When a spraying drone is packed for the road, each folded arm, a carbon tube of 35 mm, has to be held beside the frame and let go again by a pull of the hand. The holder sits on the flat, upright outer face of a 40 mm high rail, on two M4 threads: one at the rail's mid-height, the datum, and one 12 mm from it along a line that leans 7.5° from upright, as the folded arm does from level. Along that same line the tube's axis lies 45 mm to the other side of the datum and 40 mm out from the rail's face, closing on the rail by 3.4° as it runs away from its hinge, and the tube arrives from outside; the arm weighs about 26 N, with its centre of mass about 500 mm from the hinge pin and the holder at 290 mm, the road shakes it, sun and pesticide reach it, and 1,600 holders are needed a year.

Holding and releasing without a moving catch calls for a springy snap fit, so the clip is moulded in TPU, which also spares the carbon tube's surface. Its 35 mm bore has a 5 mm wall and opens outward through a 29 mm mouth. The tube must spread that by 6 mm to pass. I expect release at about 50 N, twice the arm's weight; that has to be tested. On the road the arm's lever counts too: a sideways jolt of 1 g pulls at the clip with 26 × 500 / 290 = 45 N, so 50 N holds the arm only up to about 1.1 g. Harder jolts can free it, and for rough roads the folded arms must also be strapped. Flared lips lead the tube in.

A 5 mm foot lies on the rail with two 4.5 mm holes, and a web carries the bore down and out to the tube's axis. The web is cored out to avoid a thick lump that would sink as it cools. The section runs through the whole 16 mm width, so the part draws straight out of two mould halves that meet at mid-width; only the screw holes and the foot's back need a slide. TPU clings to the mould, and square faces would drag along all 8 mm of each half, so the faces along the draw lean by 1° from mid-width outward, 0.14 mm over each 8 mm. The foot's back stays flat on the rail: the slide forms it and draws straight off it. Bore and mouth measure 35 and 29 mm at mid-width and 0.28 mm more at the ends. The bore's wall goes from 5.14 mm at mid-width to 4.86 mm at the ends, 5 mm on average, so the draft doesn't soften the spring. Under the screws' heads the foot falls away by 0.07 mm, which the TPU takes up. The lean comes from the screws' line, not from the shape. The tube's 3.4° toward the rail isn't in the shape either: over 16 mm it makes 1 mm, or 8 × tan 3.4° = 0.48 mm at each end of the bore. The draft frees 0.14 mm of that, and the clip gives by the other 0.34 mm.

The part in FreeCAD (millimetres):

```python
"""Arm clip. Of hard polyurethane, 74 Shore D: it lets the folded arm go at about 50 N, twice the arm's weight.
The datum, on the rail's face, is at (0, 145, 0); y points out from the rail, and z runs along the line of the screws, away from the tube."""

import FreeCAD as App
import Part
from FreeCAD import Vector
from math import atan2, cos, degrees, radians, sin, tan

ROTOR_X, ROTOR_Y = 586, 636
ARM_ANGLE, ARM_LENGTH = 52, 608  # from the long axis; hinge face to rotor axis
HINGE_ROLL, FOLD = 10, 131  # one arm of each side rises as it folds and the other dips
CLEAR = {2: 2.4, 3: 3.4, 4: 4.5, 5: 5.5, 6: 6.6}
TUBE_W = 30
TUBE_H = 40
RAIL_Y = 130
RAIL_OUT = RAIL_Y + TUBE_W / 2
PIVOT = (13, 22)
ARM_D = 35
CLIP_X, CLIP_W, CLIP_WALL, CLIP_MOUTH, CLIP_SCREW_Z = 92, 16, 5, 29, (0, 12)
CLIP_DRAFT = 1  # degrees, from mid-width outward: TPU clings to the mould
SIDES = (1, -1)


def polar(radius, angle):
    return radius * cos(radians(angle)), radius * sin(radians(angle))


def blend(before, corner, after, radius):
    """Start, middle and end of the arc that rounds a corner."""
    a, b = (before - corner).normalize(), (after - corner).normalize()
    half = a.getAngle(b) / 2
    run = radius / tan(half)
    return corner + a * run, corner + (a + b).normalize() * (radius / sin(half) - radius), corner + b * run


def inset(corners, amount):
    """Moves the sides of a counterclockwise outline inward; its arcs keep their centres."""
    moved = []
    for k, corner in enumerate(corners):
        before, after = corners[k - 1], corners[(k + 1) % len(corners)]
        a = Vector(corner[0] - before[0], corner[1] - before[1], 0).normalize()
        b = Vector(after[0] - corner[0], after[1] - corner[1], 0).normalize()
        scale = amount / (1 + a.dot(b))
        radius = corner[2] if len(corner) > 2 else 0
        if radius:
            radius += -amount if a.cross(b).z > 0 else amount
        moved.append((corner[0] - (a.y + b.y) * scale, corner[1] + (a.x + b.x) * scale, radius))
    return moved


def rounded(corners, x=0, amount=0):
    """A wire at x through corners (y, z) or (y, z, radius), moved inward by an amount."""
    if sum(a[0] * b[1] - b[0] * a[1] for a, b in zip(corners, [*corners[1:], corners[0]])) < 0:
        corners = corners[::-1]
    corners = inset(corners, amount)
    points = [Vector(x, c[0], c[1]) for c in corners]
    arcs = [blend(points[k - 1], points[k], points[(k + 1) % len(points)], c[2]) if c[2] else (points[k],) for k, c in enumerate(corners)]
    edges = []
    for last, arc in zip([arcs[-1], *arcs], arcs):
        if (arc[0] - last[-1]).Length > 1e-6:
            edges.append(Part.LineSegment(last[-1], arc[0]).toShape())
        if len(arc) > 1:
            edges.append(Part.Arc(*arc).toShape())
    return Part.Wire(edges)


BUTT = Vector(ROTOR_X, ROTOR_Y, 0) - Vector(*polar(ARM_LENGTH, ARM_ANGLE), 0)
FACE = App.Placement(BUTT, App.Rotation(Vector(0, 0, 1), ARM_ANGLE))  # the hinge face, x along the arm
HINGE = FACE * App.Placement(Vector(0, 0, 0), App.Rotation(Vector(1, 0, 0), -HINGE_ROLL))  # z along the hinge pin
FOLDED = HINGE * App.Placement(Vector(0, 0, 0), App.Rotation(Vector(0, 0, 1), FOLD), Vector(*PIVOT, 0))
ARM_WAY = FOLDED.Rotation.multVec(Vector(1, 0, 0))
CLIP = App.Placement(Vector(-CLIP_X, 0, 0), App.Rotation(Vector(0, 1, 0), degrees(atan2(ARM_WAY.z, -ARM_WAY.x))))  # it leans with the folded arm


def folded_axis():
    """Where the folded arm's centre line passes its clip, as the clip's (y, z)."""
    swung = CLIP.inverse() * FOLDED
    start, way = swung.Base, swung.Rotation.multVec(Vector(1, 0, 0))
    point = start - way * (start.x / way.x)
    return point.y, point.z


def drafted(corners, reach=CLIP_W / 2, taper=CLIP_DRAFT):
    """Extrudes a section both ways from mid-width; it narrows outward."""
    amount = reach * tan(radians(taper))
    return Part.makeLoft([rounded(corners, -reach, amount), rounded(corners), rounded(corners, reach, amount)], True, True)


y, z = folded_axis()
bore, draft = ARM_D / 2, CLIP_W / 2 * tan(radians(CLIP_DRAFT))

# Foot and web reach 1 behind the rail's face and are cut off there, so that the foot's back stays flat
clip = drafted([(RAIL_OUT - 1, TUBE_H / 2 - 2), (RAIL_OUT - 1, 1.45 - TUBE_H / 2), (y - bore - 4, z - 2), (y - bore + 3, z + 12), (RAIL_OUT + CLIP_WALL, -8, 6), (RAIL_OUT + CLIP_WALL, TUBE_H / 2 - 2, 2)])
clip = clip.cut(Part.makeBox(2 * CLIP_W, 3, 60, Vector(-CLIP_W, RAIL_OUT - 3, -30)))
clip = clip.cut(drafted([(RAIL_OUT + 4.5, -13, 1.2), (RAIL_OUT + 4.5, -19, 2), (y - bore - 5, z + 6, 1.5), (y - bore - 2.5, z + 13, 1.5)], CLIP_W, -CLIP_DRAFT))  # cored out

centre = Vector(0, y, z)
# the wall is CLIP_WALL on average
clip = clip.multiFuse([Part.makeCone(bore + CLIP_WALL + draft, bore + CLIP_WALL, CLIP_W / 2, centre, Vector(side, 0, 0)) for side in SIDES]).removeSplitter()
for side in SIDES:
    clip = clip.cut(Part.makeCone(bore, bore + 2 * draft, CLIP_W, centre, Vector(side, 0, 0)))
clip = clip.cut(Part.makeBox(2 * CLIP_W, 20.5, 60, Vector(-CLIP_W, y + 9.5, z - 30)))  # the lips cover these ends

for side in SIDES:  # lips that lead the tube in
    lip = drafted([(y + 8.5, z + side * CLIP_MOUTH / 2), (y + 10, z + side * CLIP_MOUTH / 2), (y + 21, z + side * (CLIP_MOUTH / 2 + 5), 2), (y + 19, z + side * (CLIP_MOUTH / 2 + 9.5), 2), (y + 6, z + side * (CLIP_MOUTH / 2 + 5))])
    clip = clip.fuse(lip).removeSplitter()

for rise in CLIP_SCREW_Z:
    clip = clip.cut(Part.makeCylinder(CLEAR[4] / 2, CLIP_WALL + 2, Vector(0, RAIL_OUT + CLIP_WALL + 1, rise), Vector(0, -1, 0)))

result = clip
Part.show(result)
```
